A small belt pulley on a servo motor has a flange on its inner side only. We need the piece that guides the belt on the outer side and also holds the pulley on the shaft. Measured from the pulley's outer face, the shaft ends 0.5 mm below it, with an M3 thread in its centre for a button-head screw with a 5.7 mm head. The pulley's bore is 8 mm, its teeth reach a diameter of 22.7 mm, and the belt's back runs at 26.1 mm. Another belt crosses 3.5 mm above the face. A key carries the torque, so only the light side push of the belt acts here. Each robot has two, which makes 1,600 a year.

A flat disc does both jobs. It is laser cut from 1 mm DC01, deburred so that its rim doesn't fray the belt, and zinc plated.

At 28 mm diameter it stands about 1 mm above the belt's back, enough to keep a belt from climbing over. With 1 mm of thickness it leaves 2.5 mm to the belt that crosses above. The 3.2 mm hole lets an M3 screw centre it closely enough for a guide.

Because the shaft ends below the pulley's face, the disc clamps the pulley and not the shaft. The price is that the thin sheet spans the mouth of the 8 mm bore, and a hard-driven screw would dish it into the gap. As the key carries the torque, the screw is tightened lightly and held by thread lock.

The model, in OpenSCAD:

```openscad
// Motor pulley disc.

$fn = 96;

eps = 0.01;

RIM_T = 1;
disc_d = 28;
opening_d = 3.2;

difference() {
    cylinder(d = disc_d, h = RIM_T);
    translate([0, 0, -eps])
        cylinder(d = opening_d, h = RIM_T + 2 * eps);
}
```
